Design the cap that closes the front of an actuator round a turning steel nose, 50 mm in diameter at up to 4,000 rpm, and holds its 50 × 65 × 8 lip seal. The datum is the housing's front face, which has a 94 H7 bore and four M4 threads, 10 mm deep, on a 105 mm circle; the housing is 123 mm across. Six screw heads turn with the nose, 10 mm across on a 66 mm circle, and their fronts lie 3 mm behind the datum; a grease port in the nose must stay open, so the cap may reach at most 35 mm ahead. It meets oil mist and about 100 °C but no thrust, and 300 are made a year.

The seal must run true to the housing bore, so the cap is turned from 6061 bar with a 93.96 mm spigot, 4 mm long, and a 65 H8 seal seat held to the same axis.

It stands 30 mm ahead of the housing, short of the grease port. The seal presses in from the front against a 4 mm wall, whose 54 mm hole clears the nose by 2 mm.

Behind that wall the inside is 72 mm, then 84 mm for the last 8 mm. The wider mouth is needed: the turning screw heads sweep 76 mm and overlap the spigot by 1 mm in length, so a 72 mm bore there would be struck. The mouth leaves 4 mm.

The outside follows in three steps: 73 mm round the seal, 85 mm round the hollow, and a 113 mm flange, 8 mm thick, for the four M4 screws. The flange has no O-ring, so its joint with the housing takes flange sealant to keep the oil mist out.

The model, in CadQuery:

```python
"""Front cap. Stepped cap that carries the lip seal on the turning nose.
The origin is on the cap's front face and Z runs to the rear; the housing's front face, the brief's datum, is at z = 30."""

import cadquery as cq

SPIGOT_PLAY = 0.04
EDGE, LEAD_IN = 0.5, 1
CLEAR = {2.5: 2.9, 3: 3.4, 4: 4.5, 5: 5.5, 6: 6.6, 8: 9}
SEAL_W = 8
FRONT_SEAL_D = 65
SEAL_WALL = 4
HOUSING_BORE = 94
SPIGOT_L = 4
CAP_D, CAP_T, CAP_PCD, CAP_STEP_D, CAP_STEP_L, CAP_NOSE_D, CAP_L = 113, 8, 105, 85, 16, 73, 30
CAP_THROAT, CAP_HOLLOW, CAP_MOUTH = 54, 72, 84

# (diameter, z) corners, each front to rear
outside = [
    (CAP_NOSE_D, 0), (CAP_NOSE_D, CAP_L - CAP_T - CAP_STEP_L),
    (CAP_STEP_D, CAP_L - CAP_T - CAP_STEP_L), (CAP_STEP_D, CAP_L - CAP_T),
    (CAP_D, CAP_L - CAP_T), (CAP_D, CAP_L),
    (HOUSING_BORE - SPIGOT_PLAY, CAP_L), (HOUSING_BORE - SPIGOT_PLAY, CAP_L + SPIGOT_L),
]
inside = [
    (FRONT_SEAL_D, 0), (FRONT_SEAL_D, SEAL_W),
    (CAP_THROAT, SEAL_W), (CAP_THROAT, SEAL_W + SEAL_WALL),
    (CAP_HOLLOW, SEAL_W + SEAL_WALL), (CAP_HOLLOW, CAP_L - SPIGOT_L),
    (CAP_MOUTH, CAP_L - SPIGOT_L), (CAP_MOUTH, CAP_L + SPIGOT_L),
]

cap = (
    cq.Workplane("XZ")
    .polyline([(d / 2, z) for d, z in outside + inside[::-1]])
    .close()
    .revolve(360, (0, 0), (0, 1))
)

# The step is the third largest diameter, after the flange and the spigot
step = cq.selectors.RadiusNthSelector(-3)
cap = cap.edges(step).edges("<Z").chamfer(LEAD_IN)
cap = cap.edges(step).edges(">Z").fillet(1)

# Flange rims, then the front and rear ends
cap = cap.edges(cq.selectors.RadiusNthSelector(-1)).chamfer(EDGE)
cap = cap.faces("<Z or >Z").edges().chamfer(EDGE)

# Screw holes
cap = (
    cap.copyWorkplane(cq.Workplane("XY", origin=(0, 0, CAP_L)))
    .polarArray(CAP_PCD / 2, 45, 360, 4)
    .hole(CLEAR[4], CAP_T)
)

result = cap
```
